Design the insulating bar that makes three live 480 V switch blades swing together, driven by an earthed steel rod. The blades are 12 × 2.28 mm, stand on edge 48 mm apart and must not be pushed sideways. Measured from their pivot axis with the blades shut, the 7.9 mm rod lies 10.9 mm toward the jaws and 30.1 mm above the blades' middle line, with M4 threads 24 mm either side of the middle blade. Moulded walls rise to 10.5 mm below that line and leave a trough 21 mm wide under each blade; the blades overrun shut by 6°. If any one blade welds in its jaw, the operator's pull reaches it as about 600 N, 16.5 mm from the pivot. Arcs burn nearby. We build 3,000 switches a year, each with one bar.

The bar joins live blades to earthed steel beside an arc, so it is 3.2 mm GPO-3 glass polyester laminate. It is routed, because a laser would leave charred edges that track.

It stands square to the blades, flat against the rod. Two ears, 20 mm wide, reach up to the M4 screws, which leaves 20 mm of air between the rod and the blades' edges straight below it.

Each slot is 12.15 mm high, so the blade follows with little lost motion. At 4.7 mm wide it leaves 1.2 mm beside each face of the blade, but the slot's corners, rounded to 1.2 mm, let the blade drift only about 0.4 mm before its edges bind.

Between the poles the lower edge stops 4 mm below the blades' middle line, clear of the moulded walls even in the overrun. Only three lobes, 14 mm wide, go down to 10.5 mm, and in the overrun they dip into the troughs. They leave 4.4 mm of laminate under each slot.

An outer blade that welds is the worst case: 600 N × 14 mm = 8.4 N·m at the ear's outer edge, where 21 × 3.2 mm sees about 36 MPa. Between the ears it is worse. The near screw carries 900 N and the far one 300 N the other way, so the near ear's inner edge bears 300 N × 38 mm = 11.4 N·m, about 48 MPa.

GPO-3 tears at about 70 MPa in plain tension, and if the bar breaks, the welded pole stays live with the handle at off. That is why its upper edge lies 17 mm above the blades' middle line. At 11 mm, the bar would be only 15 mm deep there and would see about 95 MPa.

The part in FreeCAD (millimetres):

```python
"""Crossbar. x runs across the poles, y up from the blades' middle line. Only its lobes reach down to the rims of the base's troughs."""

import FreeCAD as App
import Part
from FreeCAD import Vector
from math import cos, radians

M4_CLEAR = 4.5
PITCH = 48
THROW = 40
BLADE_W = 12
BAIL_R = 32
ROD_V = BAIL_R * cos(radians(THROW / 2))
CROSSBAR_T, CROSSBAR_SCREW, CROSSBAR_SLOT = 3.2, PITCH / 2, (4.7, BLADE_W + 0.15, 1.2)


def round_corners(shape, radius):
    """Fillet all the edges that run along z."""
    edges = [e for e in shape.Edges if e.BoundBox.ZLength > CROSSBAR_T / 2]
    return shape.makeFillet(radius, edges)


bar = Part.makeBox(2 * PITCH + 14, 21, CROSSBAR_T, Vector(-PITCH - 7, -4, 0))
lobes = [Part.makeBox(14, 21, CROSSBAR_T, Vector(x - 7, -10.5, 0)) for x in (-PITCH, 0, PITCH)]
towers = [
    Part.makeBox(20, ROD_V + 6, CROSSBAR_T, Vector(x - 10, 0, 0))
    for x in (-CROSSBAR_SCREW, CROSSBAR_SCREW)
]
crossbar = round_corners(bar.multiFuse(lobes + towers).removeSplitter(), 2.5)

slot_w, slot_h, slot_r = CROSSBAR_SLOT
for x in (-PITCH, 0, PITCH):
    slot = Part.makeBox(slot_w, slot_h, CROSSBAR_T, Vector(x - slot_w / 2, -slot_h / 2, 0))
    crossbar = crossbar.cut(round_corners(slot, slot_r))
for x in (-CROSSBAR_SCREW, CROSSBAR_SCREW):
    crossbar = crossbar.cut(Part.makeCylinder(M4_CLEAR / 2, CROSSBAR_T, Vector(x, ROD_V, 0)))

result = crossbar
Part.show(result)
```
